The lower front of a machine cabinet, 1,600 mm wide, has to be closed around a pair of doors. Take x from the middle, y back from the front face and z from the floor. The doors together fill x ±610 and z 95 to 597, and their hinges, with pins at x ±604, are welded to the back of this part at x ±616 to ±636, z 210 and 520. Behind it, a tube frame offers M5 threads facing forward at x ±190 and ±573, z 623 and 677. On its sides, at x ±796.5, there are more at y 31.5, z 205 and 605. A console begins at z 700, and side sheets begin at y 45.5. A snap-in socket needs an oval opening 52 x 23 at z 627. An upright channel rib, 40 wide and 14 deep, is spot welded to the back of this part on each side, at x ±662, z 173 to 591. The welded frame may be a millimetre out. The surface is what buyers see first; 200 are needed a year.

Both doors must hang in one true opening, so I make the surround as one piece instead of two jambs and a strip. It is 1.5 mm DC01, laser cut, with a 45 mm return bent back at each side. The returns stiffen the jambs' outer edges and form the cabinet's front corners. The edges that carry the doors are 188 mm away, too far for 1.5 mm sheet alone, so the welded ribs stiffen the jambs beside the hinges.

The opening is 1,224 wide and runs out at the bottom edge, up to z 599, so the doors have 2 mm round them. What remains is a strip 100 high over two jambs 188 wide.

The frame cannot be trusted to a millimetre, so all M5 screws pass 7 mm holes, 1 mm of float each way. The returns' inner faces stand 2 mm clear of the frame. Shims fill that gap, so tightening the side screws does not pull the corners in.

The panel ends at z 699, just under the console. Its cut edges are broken before powder coating, because hands touch them and paint draws thin on a sharp edge.

CAD program (build123d, mm):

```python
"""Front panel."""

import math
from types import SimpleNamespace as Sizes
from build123d import *

X, Y, Z = Vector(1, 0, 0), Vector(0, 1, 0), Vector(0, 0, 1)
SKIN = 1.5


def span(size, middle=0):
    return middle - size / 2, middle + size / 2


HALF = 800
DEPTH = 1250
BACK = DEPTH - SKIN
SKIRT = 95
FRAME_TOP = 700
DOOR_HALF = 612
DOOR_TOP = 599
STRIP_X, STRIP_Z = (-573, -190, 190, 573), (623, 677)
OVAL = Sizes(w=52, h=23, z=627)
RETURN = 45
PANEL_HOLE = 7  # the panels float 1 each way on their M5 screws
TUBE = 60
FRAME_LOW = 110
LEG_Y = (SKIN + TUBE / 2, BACK - TUBE / 2)
LEG_MID = (FRAME_LOW + FRAME_TOP) / 2
LEG_HOLES = (-200, 200)


def block(xs, ys, zs, mode=Mode.ADD):
    with Locations((min(xs), min(ys), min(zs))):
        Box(*(max(s) - min(s) for s in (xs, ys, zs)), align=Align.MIN, mode=mode)


def rods(points, way, d, length, mode=Mode.ADD):
    with Locations(*[Plane(p, z_dir=way) for p in points]):
        Cylinder(d / 2, length, align=(Align.CENTER, Align.CENTER, Align.MIN), mode=mode)


def holes(points, way, d, depth):
    rods(points, way, d, depth, Mode.SUBTRACT)


def outline(corners):
    """A polygon; a third number rounds that corner."""
    with BuildSketch(mode=Mode.PRIVATE) as sketch:
        Polygon(*[c[:2] for c in corners], align=None)
        for c in corners:
            if len(c) > 2 and c[2]:
                fillet(sketch.vertices().sort_by_distance((*c[:2], 0))[0], c[2])
    return sketch.sketch


def prism(corners, axis, ends, mode=Mode.ADD):
    """An outline in the two other coordinates, extruded along axis."""
    plane, way = {"x": (Plane.YZ, X), "y": (Plane.XZ, Y), "z": (Plane.XY, Z)}[axis]
    extrude(Pos(way * min(ends)) * (plane * outline(corners)), max(ends) - min(ends), dir=way, mode=mode)


def folded(line, t, axis, ends):
    """Sheet on the left of a line, bent with an inside radius of t, or rolled to a corner's own radius."""
    points = [Vector(*c[:2]) for c in line]
    normals = [Z.cross(b - a).normalized() for a, b in zip(points, points[1:])]
    near, far = [], []
    for c, p, a, b in zip(line, points, normals[:1] + normals, normals + normals[-1:]):
        turn = a.cross(b).Z
        left = 0 if abs(turn) < 1e-6 else math.copysign(1, turn)
        r = c[2] if len(c) > 2 else {0: 0, 1: 2 * t, -1: t}[left]
        q = p + (a + b) * (t / (1 + a.dot(b)))
        near.append((p.X, p.Y, r))
        far.append((q.X, q.Y, r - left * t))
    prism(near + far[::-1], axis, ends)


with BuildPart() as part:
    folded([(-HALF, RETURN), (-HALF, 0), (HALF, 0), (HALF, RETURN)], SKIN, "z", (SKIRT, FRAME_TOP - 1))
    block(span(2 * DOOR_HALF), (0, SKIN), (SKIRT, DOOR_TOP), Mode.SUBTRACT)
    with BuildSketch(Plane.XZ):
        with Locations((0, OVAL.z)):
            SlotOverall(OVAL.w, OVAL.h)
    extrude(amount=-SKIN, mode=Mode.SUBTRACT)
    holes([(x, 0, z) for x in STRIP_X for z in STRIP_Z], Y, PANEL_HOLE, SKIN)
    holes([(-HALF, LEG_Y[0], LEG_MID + z) for z in LEG_HOLES], X, PANEL_HOLE, 2 * HALF)

result = part.part
```
